- Links an air piston to three levers in a gripper. Heights are from the shoulder that sits on the piston's top.
- Piston below: 8 mm bore, 10.8 mm from its top to the washer's seat; held by an M5 × 10 screw through a 1.2 mm washer.
- Guide above: coated bore of about 12 mm with an O-ring; stroke 5.57 mm.
- Levers at 0, 120 and 240°: round heads 4.98 mm across and 5.6 mm thick. Their centres are 19.5 mm up when closed and 4 to 4.5 mm from the axis; tips come within 2.4 mm of it.
- Anti-turn slot in the guide at 180°: 3.6 mm wide, out to radius 10, for a 3 × 10 mm spring pin. Its floor is 11.7 mm up when closed; the rod must stop 0.7 mm lower at assembly.
- Forces at 8 bar: 643 N pushing up, 553 N pulling down, possibly all on one lever.
- Closed jaws begin 27 mm up, their noses 2.8 mm from the axis with a 1 mm bevel beneath; they move out 3.9 mm in step with the rod's rise. 3,000 a year.

Three levers must be driven both ways within a 12 mm rod. A 5 mm cross groove for each leaves a three-sided waist, its flats 2.25 mm from the axis, which clears the lever tips by about 0.18 mm.

Pushing up loads the solid rod under the grooves. Pulling down loads the waist: 553 / 26.3 mm² = 21 MPa. If one lever takes it all, bending at the waist's far corner reaches 553 × 4.5 / 14.8 mm³ = 168 MPa. That, with wear from the seal and heads, calls for 420 stainless, turned from tempered bar, hardened above the thread and ground to 11.93 mm.

The crown above the grooves is 3 mm thick with a 2 mm bevel, and ends 25 mm up, 2 mm short of the closed jaws. The stroke lifts it to 30.6 mm, in between the jaws as they draw back; its bevel passes theirs by about 0.27 mm.

The stem is 7.95 mm with a 0.4 mm root radius, tapped M5. A blind cross hole 13.9 mm up holds the spring pin 2.5 mm proud, so it lands on the slot's floor after the required 0.7 mm.

The part in CadQuery (millimetres):

```python
"""Piston rod. Origin: middle of the shoulder that the piston bears on. The first groove lies on +X, the stop pin on -X."""

import math
import cadquery as cq

STROKE = 3.9  # of each jaw
JAWS = 3
JAW_STEP = 360 / JAWS
ANODISE_UM = 25  # hard coat; half grows outward on each face, so a slot or bore closes by its thickness
PLAY = 0.05  # of the rod's stem in the piston
ROD_PLAY = 0.045 + ANODISE_UM / 1000  # the rod runs with 0.045 in its reamed, coated bore
EDGE = 0.3  # broken edges
LEAD, LEAD_L = 0.4, 0.8  # lead-in for seals and spigots: radial, axial
DRILL_POINT = 118
PIN_D = 3
CLIP_Z = (1.8, 29.2)  # under the plug, under the carrier
CLIP_T = 1.2
PIVOT_Z = 47.3
ROD_ARM, JAW_ARM = 8, 5.6
DRIVE_W = 5  # groove in the rod and slot in the jaw
LIFT = STROKE * ROD_ARM / JAW_ARM  # the piston's travel for one stroke of the jaws
OVERTRAVEL = 0.05  # of the piston at each end, for the play at the lever's heads and pin
END_PLAY = 0.2  # lets the circlip always enter its groove
CARRIER_Z = CLIP_Z[1] + CLIP_T + END_PLAY
PLUG_Z = CLIP_Z[0] + CLIP_T
PLUG_H = 4.1
FLOOR_Z = PLUG_Z + PLUG_H  # of the air chamber
PISTON_Z = FLOOR_Z + OVERTRAVEL
PISTON_H = CARRIER_Z - OVERTRAVEL - LIFT - PISTON_Z
RECESS_L = 7
ROD_Z = PISTON_Z + PISTON_H  # its shoulder
ROD_BORE = 12
ROD_D = ROD_BORE - ROD_PLAY
STEM_BORE, STEM_ROOT = 8, 0.4
STEM_D, STEM_L = STEM_BORE - PLAY, PISTON_H - RECESS_L
WAIST_R, WAIST_ROUND = 2.25, 1  # three cross grooves leave a three-sided waist: floor from the axis, root radius
CROWN_H, CROWN_BEVEL = 3, 2
WAIST_Z = PIVOT_Z - LIFT / 2 - DRIVE_W / 2 - ROD_Z
ROD_L = WAIST_Z + DRIVE_W + CROWN_H
STOP_PIN_L = 10
STOP_PIN_SEAT, STOP_PIN_Z = 7.5, WAIST_Z - 3.1  # squares the grooves to the levers, and holds the rod while its screw is turned
SCREW_D = 5
SCREW_DRILL, SCREW_THREAD_L, SCREW_DRILL_L = 4.2, 10.5, 13


def point_length(d):
    """Length of a twist drill's point."""
    return d / 2 / math.tan(math.radians(DRILL_POINT / 2))


def section(points):
    """A closed outline; its points are (radius, z)."""
    return cq.Workplane("XZ").polyline(points).close()


def blind_hole(d, length, drill, drill_length):
    """A tapped or reamed hole along +Z, with the drilled hole beyond it."""
    return section([(0, 0), (d / 2, 0), (d / 2, length), (drill / 2, length), (drill / 2, drill_length),
                    (0, drill_length + point_length(drill))]).revolve(360, (0, 0, 0), (0, 1, 0))


ROD_STEM = [(STEM_D / 2 - LEAD, -STEM_L), (STEM_D / 2, -STEM_L + LEAD), (STEM_D / 2, 0), (ROD_D / 2 - EDGE, 0), (ROD_D / 2, LEAD_L)]

r, top = ROD_D / 2, WAIST_Z + DRIVE_W
rod = (
    section([(0, -STEM_L), *ROD_STEM, (r, WAIST_Z - EDGE), (r - EDGE, WAIST_Z), (r - EDGE, top), (r, top + EDGE),
             (r, ROD_L - CROWN_BEVEL), (r - CROWN_BEVEL, ROD_L), (0, ROD_L)])
    .revolve(360, (0, 0, 0), (0, 1, 0))
    .edges("%CIRCLE")
    .filter(lambda e: abs(e.Center().z) < PLAY and e.radius() < STEM_BORE / 2)
    .fillet(STEM_ROOT)
)

# A cross groove for each lever
groove = (
    cq.Workplane("XY")
    .box(ROD_D, 2 * ROD_D, DRIVE_W, centered=(False, True, False))
    .edges("|Y")
    .fillet(WAIST_ROUND)
    .translate((WAIST_R, 0, WAIST_Z))
)
for k in range(JAWS):
    rod = rod.cut(groove.rotate((0, 0, 0), (0, 0, 1), k * JAW_STEP))

screw_hole = blind_hole(SCREW_D, SCREW_THREAD_L, SCREW_DRILL, SCREW_DRILL_L).translate((0, 0, -STEM_L))
stop_pin_hole = (
    cq.Workplane("YZ", origin=(STOP_PIN_SEAT - r, 0, STOP_PIN_Z))
    .circle(PIN_D / 2)
    .extrude(-STOP_PIN_L)
)

result = rod.cut(screw_hole).cut(stop_pin_hole)
```
